Wanted: a plain bearing that runs in seawater, with no other lubricant. It sits in a rotating stainless web, 8 mm thick with a 20 mm bore, and turns at up to 1,230 r/min, both ways, on a fixed stainless journal of 14.98 mm.

Thrust bearings lie against both faces of the web, and the part must not touch them. Side load is up to 100 N. Running clearance should end near 0.1 mm on diameter, once the part is fitted and soaked. Water has to pass along it to the bearing behind. Dealers replace it as a wear part. The yearly build is 150, one in each unit.

Phenolic laminate runs well on stainless steel with water alone, and it wears before the journal does. It is turned from stock.

The load is light: 100 N over 15 × 7.7 mm is 0.87 MPa, at a rubbing speed of π × 0.015 × 20.5 = 0.97 m/s.

The outside is 20.08 mm, a press fit in the web that a dealer can push out again. The bore is made 15.25, 0.27 over the journal, because pressing in and swelling both close it; about 0.1 should remain, to be checked on soaked samples.

The length is 7.7 mm, so each end stays 0.15 mm inside the web and clear of the thrust bearings. Three 2 mm holes, drilled along the edge of the bore at radius 7.3, open into it as grooves. They carry water through, wash out grit and leave 1.7 mm of wall behind them.

The model, in FreeCAD:

```python
"""Stub bush."""

import FreeCAD as App
import Part
from FreeCAD import Vector

PRESS = 0.04
EDGE = 0.5
JOURNAL_D = 15
BUSH_D = 20
BUSH_L = 7.7
BUSH_WAYS = (7.3, 3, 0)
BUSH_WAY_D = 2
BUSH_PLAY = 0.25

AXIS = Vector(0, 0, 1)


def half_section(outer_r, inner_r, length):
    """The face that a turned piece is revolved from."""
    points = [
        Vector(outer_r, 0, 0),
        Vector(outer_r, 0, length - EDGE),
        Vector(outer_r - EDGE, 0, length),
        Vector(inner_r + EDGE, 0, length),
        Vector(inner_r, 0, length - EDGE),
        Vector(inner_r, 0, 0),
    ]
    return Part.Face(Part.makePolygon(points + points[:1]))


def drilled(d, depth, bolts):
    """The drills of a bolt circle, each with its seam towards the axis."""
    radius, count, start = bolts
    drill = Part.makeCylinder(d / 2, depth, Vector(-radius, 0, 0))
    return [drill.rotated(Vector(0, 0, 0), AXIS, 180 + start + k * 360 / count)
            for k in range(count)]


section = half_section(BUSH_D / 2 + PRESS, (JOURNAL_D + BUSH_PLAY) / 2, BUSH_L)
bush = section.revolve(Vector(0, 0, 0), AXIS, 360)
bush = bush.cut(drilled(BUSH_WAY_D, BUSH_L, BUSH_WAYS))

result = bush
Part.show(result)
```
